- Job: close the underside of a small tracked robot and carry its tape sensors.
- Measured from the ground under the body's centre; x left, y rear, z up, in mm.
- The body above is 96 × 133 in plan. The lips along its two sides, 12 wide, lie at z 10.5, with M3 nuts at (±40.5, ±56.5); its front and rear walls end at z 12.
- Five sensors, each 5.8 (x) × 10.2 (y), look straight down from x = −30, −15, 0, 15 and 30 at y −58.9. Their lower ends are at z 8.5.
- The sensors' board hangs on two M3 screws at (±22.5, −58.9), put in from below.
- Nothing may reach below z 7, and nothing may catch on carpet.
- Only the board's few grams load it, plus scrapes on ramp edges.
- Pupils remove it for repairs.
- Yearly need: 2,000.

Nothing here needs a bend, so the plate is a flat laser-cut blank of 5052 aluminium, anodised. At 2 mm thick its underside comes to z 8.5, level with the sensors' ends: they are shielded from scrapes and still see the ground freely.

All six screws are countersunk from below to keep that face smooth. A 6.3 mm sink for a 3.2 mm hole is 1.55 mm deep and leaves a 0.45 mm land.

Each sensor has its own 6.4 × 10.8 mm window, 0.3 mm clear all round. One long slot would leave no metal for the board's screws. Separate windows leave 8.6 mm webs, and the two sinks sit in these with 1.15 mm on either side. In front of the windows 2.2 mm of plate remains. The outline follows the body, with 4 mm corners.

The model, in build123d:

```python
"""Floor plate. Its underside is at z = 0 here, which is 8.5 above the ground; x and y are as in the brief."""

from build123d import *

M3_CLEAR = 3.2
SINK_D = 6.3
SHEET = 2
BOX_W = 96
BOX_L = 133
FLOOR_CORNER = 4
FLOOR_SCREW = (40.5, 56.5)
FLOOR_SCREWS = [(i * FLOOR_SCREW[0], j * FLOOR_SCREW[1]) for i in (-1, 1) for j in (-1, 1)]
LINE_Y = -58.9
LINE_PITCH = 15
LINE_CHANNELS = 5
LINE_SCREWS = [(i * 1.5 * LINE_PITCH, 0) for i in (-1, 1)]
LINE_WINDOW = (6.4, 10.8)  # for a TCRT5000, 5.8 x 10.2 x 7
LINE_EYES = [((k - (LINE_CHANNELS - 1) / 2) * LINE_PITCH, 0) for k in range(LINE_CHANNELS)]
FLOOR_SINKS = [*FLOOR_SCREWS, *[(x, LINE_Y + y) for x, y in LINE_SCREWS]]


def floor_outline():
    with BuildSketch() as plate:
        RectangleRounded(BOX_W, BOX_L, FLOOR_CORNER)
        with Locations(*[(x, LINE_Y + y) for x, y in LINE_EYES]):
            RectangleRounded(*LINE_WINDOW, 0.5, mode=Mode.SUBTRACT)
    return plate.sketch


with BuildPart() as plate:
    extrude(floor_outline(), SHEET)
    with Locations(*[Plane((x, y, 0), z_dir=(0, 0, -1)) for x, y in FLOOR_SINKS]):
        CounterSinkHole(M3_CLEAR / 2, SINK_D / 2, SHEET, 90)

result = plate.part
```
